Two taper roller bearings carry a gearbox's output shaft. Their inner rings are clamped in one stack by a nut, and something must hold them apart so that the clamp doesn't overload the rollers.

- Shaft between the rings: 50.78 mm, with the pressed seats at 50.84 mm.
- Distance from inner ring to inner ring: 42.1 mm, of which a graded 1 mm shim takes its share.
- Clamp force: 42 kN at the nut's set torque, and up to about 170 kN once it is turned on to its next locking position.
- The surrounding bore is 81 mm at its narrowest, and oil must pass.
- It turns with the shaft, fully submerged in gear oil.
- One per gearbox, 4,000 a year.

The stack leaves 42.1 - 1 = 41.1 mm, which is the length of the spacer. The shim corrects the bearings' setting, so the length needs no tight tolerance; the two faces must be parallel, or they would tilt the rings.

A plain ring turned from S355 tube is enough. With a 51.2 mm bore and a 62 mm outside, its section is 960 mm². The worst clamp gives 170,000 / 960 = 177 MPa, half the steel's yield strength, so it stays elastic and holds the setting.

The bore clears the larger, 50.84 mm seats by 0.36 mm, so the ring slides over them without force. Outside, 9.5 mm remains to the narrowest part of the housing for oil to reach both bearings.

The model, in CadQuery:

```python
"""Output spacer."""

import cadquery as cq

SLIP = 0.4
SHIM_T = 1
OUT_BORE, OUT_CONE_W = 50.8, 22.2  # 368/362
PINION_BACK_S = 102
UPPER_CONE_S, LOWER_CONE_S = PINION_BACK_S + SHIM_T, 189.5
OUT_SPACER_S, OUT_SPACER_D = UPPER_CONE_S + OUT_CONE_W + SHIM_T, 62
OUT_SPACER_L = LOWER_CONE_S - OUT_CONE_W - OUT_SPACER_S
bore = OUT_BORE + SLIP
outside = OUT_SPACER_D
width = OUT_SPACER_L

result = cq.Workplane("XY").circle(outside / 2).circle(bore / 2).extrude(width)
```
